A bookshelf stands in a room corner, and skirting boards up to 18 mm thick keep its two backs off the walls. This piece, one behind the top of each back, fills that gap so that the case can't rock toward the wall. It sits on a flat rail 20 mm thick whose other face is on show. From the piece's centre, the rail's lower edge is 20 mm below, a recess for a bolt head starts 72.5 mm to one side, and a wall strap passes at least 22 mm above. The rail has two pilot holes for 4 mm screws, 2.8 mm wide and 16 mm deep, level with the piece's centre and 40 mm to each side of it. Buyers without skirting leave it off, so it must go on with a screwdriver alone and must not scratch the wall; 3,000 a year are needed at the lowest cost.

All it does is take light pressure between a rail and a wall, so cheap planed pine, cut to length and drilled on a jig, is enough.

It is 20 mm thick, which clears an 18 mm skirting by 2 mm. At 140 mm long it ends 70 mm from its centre, 2.5 mm short of the bolt recess. At 30 mm high it stays 5 mm above the rail's lower edge and at least 7 mm below the strap.

Two 4 × 35 mm countersunk screws, 80 mm apart, stop it from turning. Their heads sink 0.5 mm below the wall side. That puts 15.5 mm of screw into the 20 mm rail, so the points stay 4.5 mm short of the face on show.

CAD program (FreeCAD, mm):

```python
"""Skirting block. The origin is its centre; y is up and -z faces the wall."""

import FreeCAD as App
import Part
from FreeCAD import Vector

T = 20  # the block's thickness
SCREW_HOLE = 4.5
SCREW_HEAD = 8
HEAD_SUNK = 0.5  # keeps the heads off the wall
SINK_D = SCREW_HEAD + 2 * HEAD_SUNK
BLOCK_L = 140
BLOCK_W = 30
BLOCK_SCREWS = (-40, 40)
LOWER = -T / 2


def screw_holes(part, z, spots):
    """Countersunk clearance holes in the part being built."""
    for x, y in spots:
        spot = Vector(x, y, z)
        part = part.cut(Part.makeCylinder(SCREW_HOLE / 2, T, spot))
        part = part.cut(Part.makeCone(SINK_D / 2, 0, SINK_D / 2, spot))
    return part


part = Part.makeBox(BLOCK_L, BLOCK_W, T, Vector(-BLOCK_L / 2, -BLOCK_W / 2, -T / 2))
part = screw_holes(part, LOWER, [(x, 0) for x in BLOCK_SCREWS])

result = part
Part.show(result)
```
